The swinging arm of a board pusher is a 60 mm square tube with a 4 mm wall, and it needs a bearing seat across its top end for two plain bronze bushes, 25 mm outside and 25 mm long, that turn on a 20 mm pin. The arm hangs between two cheeks 64 mm apart, and grease reaches the pin's middle, between the bushes. A jammed board loads the hinge with 12.3 kN across the pin; the seat must stay true although it is joined to thin tube, and 120 are needed a year.

A round bar through both walls of the tube spreads the hinge load over two places and gives the bushes one continuous seat. It is S235, 35 mm in diameter, sawn to length and welded in.

Its 62 mm length stands 1 mm proud of the tube on each side. The boss, not the tube, then runs against the cheeks, with 1 mm of play at each. The weld round each end must be ground back below the boss's face: the cheek is only 2 mm from the tube, and a 3 mm bead would foul it. The hinge load still passes straight from the bar into the tube's two walls, at 12,300 / (2 × 35 × 4) = 44 MPa.

The bar goes in solid. Its 25 mm bore is drilled and reamed only after welding, because a finished 5 mm wall would be pulled out of round by the heat. The bushes are pressed in from both ends and leave a 12 mm chamber for grease between them. In a jam they see 12,300 / (2 × 20 × 25) = 12 MPa.

CAD program (build123d, mm):

```python
"""Arm boss."""

import math
from collections import namedtuple
from build123d import *

X, Y, Z = Vector(1, 0, 0), Vector(0, 1, 0), Vector(0, 0, 1)
ON_BASE = (Align.CENTER, Align.CENTER, Align.MIN)
PITCH = {4: 0.7, 6: 1, 8: 1.25, 10: 1.5, 12: 1.75, 14: 2, 16: 2, 18: 1, 24: 3}  # M18 has a fine thread here
DRILL_POINT = 118
LUG_PLAY = 0.5  # the boss has twice this at each end, between the cheeks
TUBE = 80
HANGER_T = 8
HANGER_GAP = TUBE - 2 * HANGER_T
ARM_BOSS_D = 35
ARM_BOSS_LENGTH = HANGER_GAP - 4 * LUG_PLAY
ARM_BUSH_D = 25


def at(x, y, z, up=Z, right=None):
    """A place: the piece's own z points along up, and its x along right."""
    return Location(Plane((x, y, z), x_dir=right or (Y if abs(up.X) > 0.9 else X), z_dir=up))


Bore = namedtuple("Bore", "at along d depth thread pointed", defaults=(0, False))  # thread: how deep it is tapped


def is_blind(hole):
    return hole.pointed or 0 < hole.thread < hole.depth


def drilled(holes):
    """Cuts holes into the piece in hand. A blind one ends in the drill's point."""
    for hole in holes:
        mouth = at(*hole.at, Vector(hole.along))
        if is_blind(hole):
            core = (hole.d - PITCH[hole.d]) / 2 if hole.thread else hole.d / 2
            point = hole.depth + core / math.tan(math.radians(DRILL_POINT / 2))
            tapped = [(hole.d / 2, hole.thread), (core, hole.thread)] if hole.thread else []
            cutter = turned([(0, 0), (hole.d / 2, 0), *tapped, (core, hole.depth), (0, point)])
        else:
            cutter = Solid.make_cylinder(hole.d / 2, hole.depth)
        add(mouth * cutter, mode=Mode.SUBTRACT)


def turned(profile):
    """A body of revolution about z, from (radius, z) corners."""
    with BuildPart() as body:
        with BuildSketch(Plane.XZ) as section:
            with BuildLine():
                Polyline(*profile, close=True)
            make_face()
        revolve(section.sketch, Axis.Z)
    return body.part


ARM_BOSS_HOLE = [Bore((0, 0, ARM_BOSS_LENGTH), (0, 0, -1), ARM_BUSH_D, ARM_BOSS_LENGTH)]

with BuildPart() as boss:
    Cylinder(ARM_BOSS_D / 2, ARM_BOSS_LENGTH, align=ON_BASE)
    drilled(ARM_BOSS_HOLE)

result = boss.part
```
